Each removable side panel of a 230 V welding machine is locked by an M5 screw, which passes through the cabinet's 1.5 mm rear wall and pulls on a 2 mm steel lug of the panel, 33.5 mm inside the wall. This part keeps wall and lug apart when the screw is tightened, carries the panel's earth current between them, and must stay in place when panel and screw are off. The lug has a nut in a 6.4 mm hole and ends 8 mm to one side of the screw's axis, while the cabinet's side wall is 9.5 mm away on the other; there are two in a machine, so 800 a year.

Without a solid distance piece the screw would bend the thin wall and the lug toward each other, and the earth would depend on the thread alone. A plain tube round the screw cures both.

I saw it from S235 tube, 10 mm outside and 6 inside, to the full 33.5 mm. The bore leaves 0.5 mm round the M5 screw. Outside the lug's 6.4 mm hole a ring 1.8 mm wide still bears on the lug.

The section is π/4 x (10² - 6²) = 50 mm², against 14 mm² in the screw's thread. Even a screw of twice the sleeve's yield strength therefore gives way first.

One end is welded to the wall, so the sleeve can't fall into the cabinet when the screw comes out. It is powder coated together with the wall. The free end is masked, as paint there would break the earth path.

The part in FreeCAD (millimetres):

```python
"""Lock sleeve. Between the end wall and a panel's lug; its bare ends carry the panel's earth."""

import FreeCAD as App
import Part
from FreeCAD import Vector

WALL = 1.5
HALF_L = 430
LUG_X = 395
LOCK_SLEEVE = (6, 10)

length = HALF_L - WALL - LUG_X
piece = Part.makeCylinder(LOCK_SLEEVE[1] / 2, length)
piece = piece.cut(Part.makeCylinder(LOCK_SLEEVE[0] / 2, length))

result = piece
Part.show(result)
```
